An air cylinder pushes a turning shaft down through a fork and a 12 × 24 × 6 mm ball bearing, and this part must keep the bearing in the fork while its inner ring and the 13 mm shaft turn freely. The bearing lies flush with the fork's flat top, which is 32 mm wide and 44 mm long about the shaft's axis and has M3 threads on its long centre line, 17 mm each side of that axis. There are 7 mm between the fork's top and the shelf above it; full line pressure gives 121 N, and the yearly need is 480.

On the down stroke the bearing presses up against this part with as much as 121 N. A flat plate over the outer ring does the job. It is laser-cut from 2 mm stainless 304 and tumbled, so it needs no coating.

The 21 mm hole covers the 24 mm outer ring by 1.5 mm all round and clears the 13 mm shaft by 4 mm. The outline is 30 × 44 mm with 6 mm corners, within the fork's top. Two 3.4 mm holes take M3 button screws, whose heads leave over 3 mm below the shelf.

The weakest section is beside the hole, 9 mm wide in all. Half the load, 60 N, about 10 mm from its screw gives 600 N mm on 9 × 2² / 6 = 6 mm³, or 100 MPa. The steel yields at about 200 MPa.

The part in FreeCAD (millimetres):

```python
"""Fork plate. The origin is on the shaft's axis at the fork's underside, 10 mm below the top that the plate lies on; z points up."""

import FreeCAD as App
import Part
from FreeCAD import Vector

DOWN = Vector(0, 0, -1)
CLEARANCE = {3: 3.4, 4: 4.5, 5: 5.5, 6: 6.6, 8: 9}


def pm(half, middle=0):
    return middle - half, middle + half


FORK_T = 10
FORK_SCREWS = [Vector(0, y, FORK_T + 2) for y in pm(17)]


def block(xs, ys, zs, r):
    """A box between limits, with the edges along one axis rounded."""
    low, high = (Vector(*v) for v in zip(xs, ys, zs))
    size = high - low
    box = Part.makeBox(size.x, size.y, size.z, low)
    upright = [e for e in box.Edges if e.BoundBox.ZLength > size.z / 2]
    return box.makeFillet(r, upright)


plate = block(pm(15), pm(22), (FORK_T, FORK_T + 2), r=6)
plate = plate.cut(Part.makeCylinder(21 / 2, FORK_T + 2))
for p in FORK_SCREWS:
    plate = plate.cut(Part.makeCylinder(CLEARANCE[3] / 2, 6, p, DOWN))

result = plate
Part.show(result)
```
